The rear body of a peristaltic pump head sits on a motor plate with a 22 mm centring bore and two M4 threads, 31.75 mm either side of the rotor's axis and 12.7 mm below it. Forward of that plate it holds the rotor's 19 x 5 mm bearing at 12 to 17 mm, meets the front block's two 6.5 mm bosses at 43.5 mm (21.5 mm out, 19 mm down) outside the rotor's 23 mm sweep, and at 17 mm guides a bed block that lifts 15.9 mm on two 3 mm ribs, 20 mm out, and two 6 mm bushes, 29 mm out and 8.5 mm up. A link on a 4 mm pin, 18.5 mm up, holds that block down against 100 N; two clamp stems, 5 mm high and 8.7 mm deep, cross one above the other 30 mm down, a 16 mm coupling turns inside the centring bore, ethanol wipes the outside, and 2,000 are needed yearly.

So many seats and guides in one palm-sized piece call for a moulding, and 2,000 a year can carry the tool. PPS with 40% glass is stiff enough to hold the bed in place, and ethanol doesn't trouble it.

A 4 mm front wall does the guiding. Its grooves are 3.2 mm wide for the 3 mm ribs, while the bushes run in 6.4 mm slots, so the ribs guide sideways and the bushes only stop tipping. Outer walls are 3 mm, with ribs behind for stiffness. Two hollow columns reach 28 mm forward past the rotor and take the front block's bosses in 6.7 mm sockets. Each clamp stem has its own lane, 5.4 mm high.

A 21.85 mm spigot centres the base in the plate. Draft would spoil two fits, so the bearing's seat is bored to 19.01 mm and the pin's hole reamed to 3.99 mm after moulding. The pin is gripped over 10.8 mm: 100 / (4 x 10.8) = 2.3 MPa on average. The link pulls 1.7 mm in front of that grip, 7.1 mm from its middle, so the hole's front edge takes more: 2.3 x (1 + 6 x 7.1 / 10.8) = 11 MPa, which this PPS still bears easily.

CAD program (build123d, mm):

```python
"""Base: x across, y back from the head's front face, z up from the rotor's axis.

The motor plate's face lies at y = 60, so a place d forward of the plate is at y = 60 - d.
"""

from functools import cache
from math import cos, radians, sin, tan
from build123d import *

WIDTH = 152
M4_CLEAR = 4.5
DRAFT, DEEP_DRAFT = 1, 0.6
HEAD_DEPTH = 60
HALF, LOWER_HALF, CROWN, BELLY, WAIST = 40, 38, 44.5, -38.5, -13
CROWN_R = 58
SHOULDER_R = 16
BELLY_R = 9
WALL = 3
PLAY = 0.2
BASE_D = 43
BASE_WALL = 4
REAR_PORT = (51, 57)
PORT_W = 5
MOUNTS = [(-31.75, -12.7), (31.75, -12.7)]  # easy-load head standard: M4, 63.5 apart, 12.7 below the axis
SPIGOT_D, SPIGOT_L = 22, 2.5  # centres the head in the mounting plate
COLUMNS = [(-21.5, -19), (21.5, -19)]
COLUMN_D = 15
RETAINER = (6.5, 0.8)
GUIDE_X = 20
GUIDE_W = 3
GUIDE_DEEP = 2
GUIDE_Z = (13, 39)
SLIDES = [(-29, 8.5), (29, 8.5)]
SLIDE_D = 6
DISC_T = 3
MAIN = (10, 19, 5)
SLIP = 0.01
MAIN_SEAT = MAIN[1] + SLIP
CAM_Z = 33
THROW = 8
PAST_CENTRE = 7
PIN_D = 4
ANCHOR_L = 14
LINK_L = 22.5
EYE_R = 4
HUB_R = 6.5
ANCHOR_HOLE = PIN_D - 0.01  # a light press on the ISO 2338 m6 pin, as filled PPS hardly stretches
PIN_X, PIN_Z = THROW * sin(radians(PAST_CENTRE)), CAM_Z + THROW * cos(radians(PAST_CENTRE))
ANCHOR_Z, LIFT = PIN_Z - (LINK_L ** 2 - PIN_X ** 2) ** 0.5, 2 * (PIN_Z - CAM_Z)
CLAMP_IN = 2
CLAMP_Z = -30
STEM_H = 5
STEM_T = 9
HOOK_X = 19
HOOK_T = 4
COUPLING_D = 16


def across(y):
    """The plane y = const, with x and z as its axes; it faces the front."""
    return Plane.XZ.offset(-y)


def prism(sketch, start, end, taper=0):
    """A sketch in x and z, drawn from y = start to y = end and narrowing on the way."""
    return extrude(across(start) * sketch, abs(end - start), (0, end - start, 0), taper=taper, mode=Mode.PRIVATE)


def turned(*outline):
    """A round piece from its outline of (diameter, z)."""
    with BuildPart() as piece:
        with BuildSketch(Plane.XZ):
            Polygon(*[(d / 2, z) for d, z in outline], align=None)
        revolve(axis=Axis.Z)
    return piece.part


def bore(places, d, start, end, d_end=None, mode=Mode.SUBTRACT):
    """Round holes, or with Mode.ADD bosses, along y at the places (x, z)."""
    shape = turned((0, start), (d, start), (d_end or d, end), (0, end))
    add([Location((x, 0, z), (-90, 0, 0)) * shape for x, z in places], mode=mode)


@cache
def head_outline(inset=0):
    lean = (CROWN - WAIST) * tan(radians(DEEP_DRAFT))
    with BuildSketch() as outline:
        right = [(LOWER_HALF, BELLY), (LOWER_HALF, WAIST - 4), (HALF, WAIST - 1.5), (HALF - lean, CROWN)]
        Polygon(*right, *[(-x, z) for x, z in right[::-1]], align=None)
        with BuildSketch(mode=Mode.INTERSECT):
            with Locations((0, CROWN - CROWN_R)):
                Circle(CROWN_R)
            Rectangle(2 * WIDTH, -2 * BELLY, align=(Align.CENTER, Align.MAX))
        for low, high, r in ((0, CROWN - 1, SHOULDER_R), (BELLY - 1, BELLY + 1, BELLY_R), (WAIST - 5, WAIST, 4)):
            fillet([v for v in outline.vertices() if low < v.Y < high and abs(v.X) > 30 and abs(v.Y) > 1], r)
        if inset:
            offset(amount=-inset)
    return outline.sketch


def port(span):
    """A window in the head's crown."""
    with BuildPart() as window:
        with BuildSketch(Plane.XY.offset(CROWN + 1)):
            with Locations((0, sum(span) / 2)):
                Rectangle(PORT_W, span[1] - span[0])
        extrude(amount=-WALL - 2, taper=2)
    return window.part


@cache
def clamp_track():
    """Two lanes, each open at its own clamp's side."""
    with BuildSketch() as track:
        for side in (-1, 1):
            with Locations((side * (HALF - HOOK_X - HOOK_T - CLAMP_IN - 0.5), CLAMP_Z + side * (STEM_H + PLAY) / 2)):
                Rectangle(2 * HALF, STEM_H + 2 * PLAY)
    return track.sketch


@cache
def link_pocket():
    with BuildSketch() as pocket:
        with Locations((HUB_R + 1, ANCHOR_Z - EYE_R - 1)):
            RectangleRounded(HUB_R + THROW + EYE_R + 2, CROWN, 5, align=(Align.MAX, Align.MIN))
    return pocket.sketch


@cache
def base_room():
    """What is cored out of the base from behind."""
    floor = BASE_D + BASE_WALL
    with BuildSketch() as pad:
        offset(clamp_track(), 2.4, kind=Kind.INTERSECTION)
    with BuildSketch() as collar:
        offset(link_pocket(), WALL)
    with BuildSketch() as ribs:
        with Locations((0, MOUNTS[0][1])):
            Rectangle(2 * HALF, 2.4)
        Rectangle(2.4, PIN_Z - 4, align=(Align.CENTER, Align.MIN))
    with BuildPart() as room:
        add(prism(head_outline(WALL), HEAD_DEPTH, floor, DEEP_DRAFT))
        for sketch, height in ((pad, STEM_T - 1.5), (collar, 2.2), (ribs, 3.5)):
            add(prism(sketch.sketch, floor, floor + height, DRAFT), mode=Mode.SUBTRACT)
        bore([(0, 0)], 25, floor, HEAD_DEPTH, 24.5)
        bore([(0, ANCHOR_Z)], 10, floor, BASE_D + ANCHOR_L, 9.6)
        bore([(0, 0)], COUPLING_D + 1.5, floor + 4, HEAD_DEPTH, COUPLING_D + 1.8, Mode.ADD)
        bore(MOUNTS, 11.4, floor, HEAD_DEPTH, 11)
        bore(MOUNTS, RETAINER[0] + 0.4, HEAD_DEPTH - 10, HEAD_DEPTH, RETAINER[0] + 0.6, Mode.ADD)  # the screw's retainer travels here
        bore(COLUMNS, 5.9, COLUMN_D + 4.5, HEAD_DEPTH, 6.9, Mode.ADD)
    return room.part


def ring(inside, outside, length):
    return turned((inside, 0), (outside, 0), (outside, length), (inside, length))


machined = True

with BuildSketch() as slots:
    with Locations([(x, z + LIFT / 2) for x, z in SLIDES]):
        SlotCenterToCenter(LIFT + 0.6, SLIDE_D + 2 * PLAY, 90)
with BuildSketch() as grooves:
    with Locations((-GUIDE_X, GUIDE_Z[0] - 1), (GUIDE_X, GUIDE_Z[0] - 1)):
        Rectangle(GUIDE_W + PLAY, CROWN, align=(Align.CENTER, Align.MIN))
with BuildPart() as base:
    add(prism(head_outline(), HEAD_DEPTH, BASE_D, DEEP_DRAFT))
    bore(COLUMNS, 9, COLUMN_D, BASE_D, 9.7, Mode.ADD)
    add([base_room(), port(REAR_PORT)], mode=Mode.SUBTRACT)
    with Locations(Location((0, HEAD_DEPTH, 0), (-90, 0, 0))):
        add(ring(COUPLING_D + 1.8, SPIGOT_D - 0.15, SPIGOT_L))
    add(prism(slots.sketch, BASE_D, BASE_D + BASE_WALL, DEEP_DRAFT), mode=Mode.SUBTRACT)
    add(prism(grooves.sketch, BASE_D, BASE_D + GUIDE_DEEP), mode=Mode.SUBTRACT)
    add(prism(link_pocket(), BASE_D, BASE_D + DISC_T + PLAY, DRAFT), mode=Mode.SUBTRACT)
    add(prism(clamp_track(), BASE_D, BASE_D + STEM_T, DEEP_DRAFT), mode=Mode.SUBTRACT)
    bore([(0, 0)], MAIN_SEAT if machined else MAIN_SEAT - 0.5, BASE_D, BASE_D + MAIN[2])
    bore([(0, 0)], MAIN[1] + 1, BASE_D, BASE_D + 1, MAIN[1] - 1)
    bore([(0, 0)], 16, BASE_D + MAIN[2], BASE_D + BASE_WALL + 4)
    bore(MOUNTS, M4_CLEAR + 0.1, BASE_D, HEAD_DEPTH, M4_CLEAR - 0.3)
    bore(COLUMNS, 6.7, COLUMN_D, COLUMN_D + 1.5)
    bore(COLUMNS, 3.2, COLUMN_D, COLUMN_D + 4.5)
    bore([(0, ANCHOR_Z)], PIN_D - 0.4, BASE_D, HEAD_DEPTH, PIN_D - 0.8)
    if machined:
        bore([(0, ANCHOR_Z)], ANCHOR_HOLE, BASE_D, HEAD_DEPTH)

result = base.part
```
